We need the fixed half of a tug's swivel, 300 a year. It holds two 6008 bearings (40 x 68 x 15 mm) with a 10 mm spacer between them, and stands on an 8 mm plate with an 84.4 mm hole. From the plate's top face, z up, the lower bearing's underside is at -21. The turning spindle's flange comes up to -27, and a turning arm passes at 29. Springs leave a radius of 70 mm above the plate.

The plate has M6 threads on a 108 mm circle at 45 degrees. Two stop sleeves, 30 mm tall, stand on the housing at (25, ±50), tops at 38, held by M8 screws; the arm hits either with 1,400 N. The wheels push sideways with 510 N at the floor, 171 mm below the plate's top. The housing presses the bearings down with up to 950 N, and hangs the drive from them when raised.

The sideways push makes 510 x 170 = 87 N m about the bearings' middle, or up to 3.7 kN on one of them at 25 mm spacing. Both must sit in line, so they share one 68 mm bore, cut in one setting. The part is turned from hollow C45 bar.

The body is 84 mm outside, which drops into the plate's hole and leaves an 8 mm wall. It runs from z = -25 to 26, clear of the spindle flange and the arm. Below, a 4 mm lip with a 60 mm bore carries the outer rings when the drive hangs. Above, a circlip in a 71 mm groove passes the downward load into them.

A flange of 128 x 8 mm seats on the plate with four M6 screws. It also has the two M8 threads for the stop sleeves, so stops and bearings are placed from the same piece.

The model, in FreeCAD:

```python
"""Swivel housing. Its flange seats on z = 0."""

import math
import FreeCAD as App
import Part
from FreeCAD import Vector


def sin(degrees):
    return math.sin(math.radians(degrees))


def cos(degrees):
    return math.cos(math.radians(degrees))


THICK = 8
CLEAR = {3: 3.4, 4: 4.5, 5: 5.5, 6: 6.6, 8: 9, 10: 11}  # ISO 273 medium
LEAD_IN = 0.5
BOTH = (-1, 1)
B6008 = (40, 68, 15)
SWIVEL_CLIP = (71, 2.5)
YOKE_Z = 128
SPINDLE_Z = YOKE_Z + THICK
SPINDLE_FLANGE = (76, 8)
SPINDLE_COLLAR = (48, 6)
SWIVEL_Z = SPINDLE_Z + SPINDLE_FLANGE[1] + SPINDLE_COLLAR[1]  # underside of the lower bearing
SPACER_L, RACE_SHOULDER = 10, 60
SWIVEL_TOP = SWIVEL_Z + 2 * B6008[2] + SPACER_L
ARM_W = 28
HOUSING_D, HOUSING_LIP, HOUSING_RIM, HOUSING_FLANGE, HOUSING_PCD = 84, 4, 7, (128, 8), 108
BUFFER = (22, 30)
BUFFER_Y = 50
BUFFERS = [((ARM_W + BUFFER[0]) / 2, -side * BUFFER_Y) for side in BOTH]
SLIDE_Z = 163
SLIDE_TOP = SLIDE_Z + THICK


def bolt_circle(diameter, count, start=0):
    return [(diameter / 2 * cos(start + k * 360 / count), diameter / 2 * sin(start + k * 360 / count)) for k in range(count)]


def rims(shape, *circles):
    """The circular edges of a turned piece, each by its diameter and height."""
    return [e for e in shape.Edges if isinstance(e.Curve, Part.Circle) and any(abs(2 * e.Curve.Radius - d) < 1e-3 and (e.Curve.Center - Vector(0, 0, z)).Length < 1e-3 for d, z in circles)]


floor, clip = SWIVEL_Z - SLIDE_TOP, SWIVEL_TOP - SLIDE_TOP
low, top = floor - HOUSING_LIP, clip + HOUSING_RIM

housing = Part.makeCylinder(HOUSING_D / 2, top - low, Vector(0, 0, low))
housing = housing.fuse(Part.makeCylinder(HOUSING_FLANGE[0] / 2, HOUSING_FLANGE[1]))
housing = housing.cut(Part.makeCylinder(RACE_SHOULDER / 2, top - low + 2, Vector(0, 0, low - 1)))
housing = housing.cut(Part.makeCylinder(B6008[1] / 2, top - floor + 1, Vector(0, 0, floor)))
housing = housing.cut(Part.makeCylinder(SWIVEL_CLIP[0] / 2, SWIVEL_CLIP[1] + 0.15, Vector(0, 0, clip)))
housing = housing.removeSplitter()
housing = housing.makeChamfer(LEAD_IN, rims(housing, (B6008[1], top), (HOUSING_D, top), (HOUSING_D, low), HOUSING_FLANGE))

holes = [Part.makeCylinder(CLEAR[6] / 2, top - low, Vector(x, y, low)) for x, y in bolt_circle(HOUSING_PCD, 4, 45)]
holes += [Part.makeCylinder(8 / 2, top - low, Vector(x, y, low)) for x, y in BUFFERS]
for hole in holes:
    housing = housing.cut(hole)

result = housing
Part.show(result)
```
